Rain must stay out of a mower's electrical box, and hot, dusty air from the motor bay ahead of its cross wall must not pass under the lid; 200 seals a year do both. Measured forward from the box's rear face and sideways from its centre line, the lid presses on side walls whose outer faces are 302 mm out, each with a rail inside it to 288 mm, on the 2 mm rear panel, on the 2 mm front panel's edge at 358 mm and on the cross wall's lip from 201 to 216 mm, which is flat as far as 212 mm, where its bend begins, and eight M6 screws pull it down at 21, 121, 221 and 321 mm forward, 294 mm out on each side. The lid comes off for service, and fittings hang from it into both bays. The nearest to the cross wall is the head of a beacon screw, 7.6 mm across and 2.2 mm high, 219 mm forward and 30 mm to the right.

Two bays and one lid suggest a single frame with a bar across it, so there are no joints at the corners to leak. It is cut from 2 mm sheet of soft closed-cell EPDM sponge, which stands rain, sun and ozone. A laser needs no cutting die.

The outline is 360 × 604 mm. The side, front and rear strips are 18 mm wide, enough to cover wall and rail and to hold the 9.4 mm screw holes. The bar is 14 mm wide, from 199 to 213 mm forward. A 19 mm bar would overlap the 15 mm lip by 2 mm on each side, but it would reach forward to 218 mm. The beacon screw's head reaches back to 215.2 mm, so it would land 2.8 mm on the rubber, and it is taller than the squeezed seal. The 14 mm bar clears the head by 2.2 mm and still covers the flat of the lip, so both windows leave the lid's fittings free.

I plan to squeeze it by a fifth, to 1.6 mm. The widest gaps between screws are the 150 mm in the middle of the front, bar and rear strips, so that is where I would look first for a leak.

With screws at the sides only, the middle of the front, bar and rear strips would not get that squeeze. They would run 588 mm between screws, and the lid is flat 2 mm steel: with I = 360 × 2³ / 12 = 240 mm⁴ and its ends held level, 384 × 210 000 × 240 × 0.4 / 588⁴ = 0.065 N/mm bows it by the whole 0.4 mm. Solid EPDM squeezed by a fifth pushes back with about 0.8 MPa, which is 1.6 N/mm on the rear panel's edge alone. So the seal is sponge that pushes back with at most 0.1 MPa at this squeeze, and each of the three strips has holes for four more M6 screws, 75 and 185 mm out on each side. They lie 349 mm forward in the front strip, 206 mm in the bar and 8 mm in the rear strip, and the heads clear the beacon's foot on the lid by 3.5 mm. On 14 mm of panel and rail the sponge pushes with 14 × 0.1 = 1.4 N/mm. If only 75 mm of the lid's width resists, I = 75 × 2³ / 12 = 50 mm⁴, and between screws 150 mm apart it bows by 1.4 × 150⁴ / (384 × 210 000 × 50) = 0.18 mm, which leaves 0.22 mm of squeeze.

These screws need steel to hold them, which I ask of the box's designers. Inside the rear panel, flush with its edge, and under the cross wall's lip goes a rail of 12 × 25 × 570 mm, tapped like those at the sides. At the front a level bar of 12 × 6 × 576 mm, tapped M6, is welded between the side rails, flush with their tops and 343 to 355 mm forward; the sloping rail behind the front panel leaves no room for a higher one. Held at its ends alone it would be too weak: the sponge on the panel's 2 mm edge pushes the lid up with 0.2 N/mm, and even with the whole lid's 240 mm⁴ added to the bar's 12 × 6³ / 12 = 216 mm⁴, both would rise by 0.2 × 576⁴ / (384 × 210 000 × 456) = 0.6 mm, more than the whole squeeze. So short welds beside each screw also tie the bar to the sloping rail, which lies 1.6 mm below its front edge. The lid and the lip need 6.6 mm holes to match.

Every screw, the eight at the sides too, has a stop. At this squeeze the sponge under a side screw bears only 100 × 14 × 0.1 = 140 N, while an M6 turned to 2 N m pulls with about 2 / (0.2 × 0.006) = 1700 N and would crush it. A steel ring round each screw, 9 mm across and 1.6 mm high in a 9.4 mm hole, stops the lid at the planned height. On the bar the holes sit 206 mm forward, where the rings stand on the flat of the lip and 2.3 mm of sponge is left on each side.

CAD program (CadQuery, mm):

```python
"""Lid gasket. x runs to the rear, with the box's rear face at x = 596; y runs to the right from the centre line, and z up from the gasket's underside."""

import cadquery as cq

SIDES = (-1, 1)  # left, right
RING_HOLE = 9.4  # round each screw a steel ring, 9 across and 1.6 high, stops the lid
SHEET = 2  # box, covers and guards
FRAME_Y = 300
REAR_X = 596
BOX_BROW = 238
GASKET_T = 2  # soft closed-cell EPDM sponge, squeezed to 1.6
BOX_Y = FRAME_Y + SHEET
LID_RAIL = (12, 25)
LID_SCREWS = [(x, s * (FRAME_Y - LID_RAIL[0] / 2)) for s in SIDES for x in (275, 375, 475, 575)]
STRIP_SCREWS = [(x, s * y) for x in (247, 390, 588) for s in SIDES for y in (75, 185)]  # front strip, bar and rear strip
BULKHEAD_X = 380
BULKHEAD_LIP = 15


def rounded(x0, y0, x1, y1, r):
    """A gasket-thick plate between two opposite corners, its corners rounded to r."""
    return (
        cq.Workplane("XY")
        .center((x0 + x1) / 2, (y0 + y1) / 2)
        .rect(x1 - x0, y1 - y0)
        .extrude(GASKET_T)
        .edges("|Z")
        .fillet(r)
    )


def lid_outline():
    return (
        rounded(BOX_BROW - 2, -BOX_Y, REAR_X, BOX_Y, 4)
        .faces(">Z")
        .workplane(origin=(0, 0, GASKET_T))
        .pushPoints(LID_SCREWS + STRIP_SCREWS)
        .hole(RING_HOLE)
    )


gasket = (
    lid_outline()
    .cut(rounded(BOX_BROW + 16, 16 - FRAME_Y, BULKHEAD_X + 3, FRAME_Y - 16, 6))  # clears the head of a beacon screw
    .cut(rounded(BULKHEAD_X + BULKHEAD_LIP + 2, 16 - FRAME_Y, REAR_X - 18, FRAME_Y - 16, 6))
)

result = gasket
```
